Housing for a 60 W planetary reducer between motor and belt pulley. Datum: axis and motor face; depths run rearward, angles as seen from the motor (mm).

- Motor: flange 42 square, spigot 36 x 3; two M3 screws on a 48 circle at 45 and 225°, reaching 6 in.
- Seal holder: 36 in diameter, up to depth 37.
- Ring gear: 34.08 x 12, from 37 to 49, pressed in and locked from below by an M4 set screw; 2 N m.
- Planet carrier: 26 in diameter, to 54.6.
- Two bearings 10 x 26 x 8, starting at 60 and 94.5; a DIN 472 circlip holds the first in front, a wave washer and shim end at 104.4 behind the second. A 15 mm pulley boss turns beyond.
- Mounting plate: front face at 90, 6 thick, bore 32; two M4 screws on a 48 circle at 135 and 315°, put in from the motor's side. The bearings must reach through it and into a 35 mm hole in the drive case's wall, 10 thick, right behind it, to 106 at most.
- Runs at up to 70 °C. 300 a year.

Gears and bearings must share one axis, so all seats narrow from the motor's end, 36, 34, 30, 26 and 21 mm, and are bored in one chucking. Milled 6061 keeps the overhung weight down. The ring gear's 0.08 mm interference allows for aluminium growing more than steel at 70 °C, and a set screw backs it up.

The outside is 42 mm square, to match the motor. Two opposite corners are scalloped down to a foot 5 mm thick, so that the M4 screws go in from the front; 2 mm of wall remains over the 36 mm bore. The other two corners stay solid for the motor's M3 threads.

A round nose, 32 mm across and 16 long, centres the housing in the plate and carries the rear bearing through it, close to the pulley. A lip of 1.6 mm at its end backs shim and wave washer.

CAD program (OpenSCAD, mm):

```openscad
// Reducer housing. The seats of motor, ring gear and both bearings narrow from the front, so that they are bored in line.

$fn = 96;
eps = 0.01;

SLIP = 0.02;
M3_PITCH = 0.5;
M4_CLEAR = 4.5;
SET_SCREW = 4;
CIRCLIP_GROOVE = [27.2, 1.3];  // DIN 472: diameter, width
CASE_WALL = 10;
PLATE_T = 6;
REDUCER_SQ = 42;
REDUCER_L = 90;
REDUCER_CLIP = 1;
REDUCER_PCD = 48;
SCALLOP_CIRCLE = 50;
SCALLOP_R = 5;
REDUCER_FOOT = 5;
SCALLOP_ANGLES = [135, 315];
MOTOR_SCREW_ANGLES = [45, 225];
NOSE_D = 32;
NOSE_L = CASE_WALL + PLATE_T;
NOSE_LIP = 1.6;
NOSE_BORE = 21;
MOTOR_TAP = 8;
RING_D = 34;
RING_L = 12;
CARRIER_D = 26;
CIRCLIP_EDGE = 2.7;
MOTOR_SPIGOT_D = 36;
EDGE = 0.4;

end = REDUCER_L + NOSE_L;
ring = 37;
seat = 26;
first = 60;
groove = first - CIRCLIP_GROOVE[1];

// Steps of the bore from the front: diameter, where it ends, chamfer at its mouth
inside = [
    [MOTOR_SPIGOT_D, ring, 0.7],
    [RING_D, ring + RING_L, EDGE],
    [CARRIER_D + 4, groove - CIRCLIP_EDGE, EDGE],
    [seat, end - NOSE_LIP, EDGE],
    [NOSE_BORE, end - EDGE, EDGE]
];

function on_circle(d, angles) = [for (a = angles) d / 2 * [cos(a), sin(a)]];

// Sketch plane across the axis at y, extruded toward the front
module across(y) {
    translate([0, y, 0]) rotate([90, 0, 0]) children();
}

// Turned about the y axis, from y to the rear
module along(y = 0) {
    translate([0, y, 0]) rotate([-90, 0, 0]) children();
}

// What a drill takes out below z = 0
module hole(d, depth) {
    translate([0, 0, -depth]) cylinder(d = d, h = depth + eps);
}

module tapped(d, pitch, depth) {
    core = d - pitch;
    bottom = depth + 3 * pitch;
    rotate_extrude()
        polygon([
            [0, eps], [0, -bottom - 0.3 * core], [core / 2, -bottom],
            [core / 2, -depth], [d / 2, -depth], [d / 2, eps]
        ]);
}

module reducer_outline(scalloped) {
    difference() {
        hull() {
            square([REDUCER_SQ, REDUCER_SQ - 2 * REDUCER_CLIP], center = true);
            square([REDUCER_SQ - 2 * REDUCER_CLIP, REDUCER_SQ], center = true);
        }
        if (scalloped)
            for (p = on_circle(SCALLOP_CIRCLE, SCALLOP_ANGLES))
                translate([p.x + sign(p.x) * SCALLOP_R, p.y + sign(p.y) * SCALLOP_R])
                    offset(r = SCALLOP_R) square(2 * SCALLOP_R, center = true);
    }
}

module nose() {
    d = NOSE_D - SLIP;
    l = NOSE_L + REDUCER_FOOT;
    along(end - l) {
        cylinder(d = d, h = l - EDGE);
        translate([0, 0, l - EDGE - eps])
            rotate_extrude()
                polygon([[0, 0], [d / 2, 0], [d / 2, eps], [d / 2 - EDGE, EDGE + eps], [0, EDGE + eps]]);
    }
}

module bore() {
    along() rotate_extrude()
        polygon(concat(
            [[0, -eps], [inside[0][0] / 2 + inside[0][2], -eps]],
            [for (i = [0 : len(inside) - 1])
                let (r = inside[i][0] / 2, c = inside[i][2], start = i == 0 ? 0 : inside[i - 1][1])
                each [[r + c, start], [r, start + c], [r, inside[i][1]]]],
            [[NOSE_BORE / 2 + EDGE, end], [NOSE_BORE / 2 + EDGE, end + eps], [0, end + eps]]
        ));
}

difference() {
    union() {
        across(REDUCER_L) linear_extrude(REDUCER_L) reducer_outline(true);
        across(REDUCER_L) linear_extrude(REDUCER_FOOT) reducer_outline(false);
        nose();
    }
    bore();
    along(groove) cylinder(d = CIRCLIP_GROOVE[0], h = CIRCLIP_GROOVE[1]);

    for (p = on_circle(REDUCER_PCD, MOTOR_SCREW_ANGLES))
        translate([p.x, 0, p.y]) rotate([90, 0, 0]) tapped(3, M3_PITCH, MOTOR_TAP);

    for (p = on_circle(REDUCER_PCD, SCALLOP_ANGLES))
        translate([p.x, REDUCER_L, p.y]) rotate([-90, 0, 0]) hole(M4_CLEAR, REDUCER_FOOT + eps);

    // the ring gear's set screw
    translate([0, ring + RING_L / 2, -REDUCER_SQ / 2])
        rotate([180, 0, 0]) hole(SET_SCREW, (REDUCER_SQ - RING_D) / 2 + 1);
}
```
